A welding table 1500 mm long needs two of these side walls, 600 a year, each taking tooling of 15 mm grip in 28 +0.2/0 mm holes at 100 mm pitch, in rows 50, 100 and 150 mm above its lower edge; the outer rows have a hole at mid-length and the middle row is offset by 50 mm. The table top rests on it at height 185 mm, and from mid-length 8 mm ribs meet its inner side at ±250 mm, from height 25 mm up, 15 mm corner plates at ±650 mm, between heights 85 and 100 mm, with edges bearing from 20 to 75 mm outward and from 20 to 80 mm inward of that centre, and 15 mm end walls, thinned to 13 mm at their edges, flush with its ends, all of them stopping 13 mm from its outer face. It carries 10 kN spread along it between corner plates, each of which can push up with 6 kN, and people grip its lower edge.

S355 plate, 15 mm thick to suit the bolts, is laser cut to 1500 x 185 mm. Over the 1300 mm between corner plates, 10 kN gives 1.6 kN m. At mid-length, where two bores weaken the section, that is about 27 N/mm².

All seats are milled 2 mm into the inner face and leave 13 mm to the outer face, so rolled thickness does not affect the fit. Those for ribs and corner plates stop 2 mm short of the nearby middle-row bores. The corner plate mortises are 16.5 mm high for a 15 mm plate: load closes the upper flank and the play lies below. Each plate bears on 115 x 2 mm, or 26 N/mm² at 6 kN. Rebates 13 mm wide locate the end walls.

The 44 bores are machined after welding. The lower edges have 1 mm chamfers for hands, the ends 2 mm.

The part in FreeCAD (millimetres):

```python
"""Long apron. Lies flat, outer face up: x counts from mid-length, y is the height above the lower edge, z = 0 the inner face."""

import FreeCAD as App
import Part
from FreeCAD import Vector

LENGTH = 1500
DEPTH = 200
PLATE = 15  # the 15 mm class of system 28, flat to +-0.5 a metre as welded, without facing; its tooling is sold separately, with bolts for this grip
EDGE_CHAMFER = 2
LOWER_CHAMFER = 1  # on both lower edges of each apron, where hands take hold
BORE, PITCH = 28, 100  # weld table system 28: 28 +0.2/0 at 100
APRON_BORE_CHAMFER = 1
BACK_CHAMFER = 0.5  # the balls of a clamping bolt pull on it
APRON_HEIGHT = DEPTH - PLATE
SEAT, SEAT_WIDTH, SEAT_RADIUS, END_SEAT = 2, 10, 4, 6  # in the aprons' inner faces
REBATE = PLATE - SEAT  # the wall left at every seat: it counts from the outer face, so the rolled thickness drops out
RELIEF = 40  # width and depth of the notches that leave room for a bolt behind an apron bore
RIB_DEPTH = 160
CROSS_RIB_Y = 250
LEG_INSET = 100
CORNER_THICK = PLATE
MORTISE = CORNER_THICK + 1.5  # the load presses the corner plate on the upper flank, the play lies below
JOINT_DROP = PITCH + BORE / 2 + 1  # head plate and screw heads lie between the two lower rows of bores
GUSSET_HEIGHT = JOINT_DROP - CORNER_THICK - PLATE


def apron_rows(side):
    """Height above the apron's lower edge and number of bores, for the three staggered rows."""
    count = side // PITCH
    return [(DEPTH - PITCH / 2, count), (DEPTH - PITCH, count - 1), (DEPTH - 1.5 * PITCH, count)]


def apron_seats(length, side, rib_place):
    """Middle, width and height of each seat in an apron's inner face. They stop short of the bores."""
    row, tool = DEPTH - PITCH, 2 * SEAT_RADIUS
    rib_ends = ((APRON_HEIGHT - RIB_DEPTH, row - RELIEF / 2), (row + RELIEF / 2, APRON_HEIGHT))
    seats = [(rib_place, (low + high) / 2, SEAT_WIDTH, high - low + tool) for low, high in rib_ends]
    seats += [(side / 2 - LEG_INSET + x, APRON_HEIGHT - GUSSET_HEIGHT - MORTISE / 2, PITCH - RELIEF + tool, MORTISE)
              for x in (-PITCH / 2, PITCH / 2)]
    rebate = REBATE if length == side else END_SEAT
    seats += [((length - rebate + SEAT_RADIUS) / 2, APRON_HEIGHT / 2, rebate + SEAT_RADIUS, APRON_HEIGHT + 2 * tool)]
    return [(sign * x, *rest) for sign in (-1, 1) for x, *rest in seats]


def system_bore(front_chamfer):
    """The room of one bore, with both its chamfers."""
    r = BORE / 2
    back = Part.makeCone(r + BACK_CHAMFER, r, BACK_CHAMFER)
    middle = Part.makeCylinder(r, PLATE - front_chamfer - BACK_CHAMFER, Vector(0, 0, BACK_CHAMFER))
    front = Part.makeCone(r, r + front_chamfer, front_chamfer, Vector(0, 0, PLATE - front_chamfer))
    return back.multiFuse([middle, front]).removeSplitter()


def prism(points, direction):
    """Closed polygon, extruded."""
    return Part.Face(Part.makePolygon(points + points[:1])).extrude(direction)


length = LENGTH
side = LENGTH
rib_place = CROSS_RIB_Y

bore = system_bore(APRON_BORE_CHAMFER)
section = [
    (LOWER_CHAMFER, 0),
    (APRON_HEIGHT, 0),
    (APRON_HEIGHT, PLATE),
    (LOWER_CHAMFER, PLATE),
    (0, PLATE - LOWER_CHAMFER),
    (0, LOWER_CHAMFER),
]
plate = prism([Vector(-length / 2, y, z) for y, z in section], Vector(length, 0, 0))

cutters = []
for x, y, width, height in apron_seats(length, side, rib_place):
    seat = Part.makeBox(width, height, SEAT, Vector(x - width / 2, y - height / 2, 0))
    corners = [e for e in seat.Edges if e.BoundBox.ZLength > SEAT / 2]
    cutters.append(seat.makeFillet(SEAT_RADIUS, corners))
if length == side:
    for x in (-length / 2, length / 2):
        cutters.append(prism([
            Vector(x, 0, PLATE + EDGE_CHAMFER),
            Vector(x + EDGE_CHAMFER, 0, PLATE),
            Vector(x, 0, PLATE - EDGE_CHAMFER),
            Vector(x - EDGE_CHAMFER, 0, PLATE),
        ], Vector(0, APRON_HEIGHT, 0)))
for y, count in apron_rows(side):
    for i in range(count):
        cutters.append(bore.translated(Vector((i - (count - 1) / 2) * PITCH, y, 0)))

result = plate.cut(cutters).removeSplitter()
Part.show(result)
```
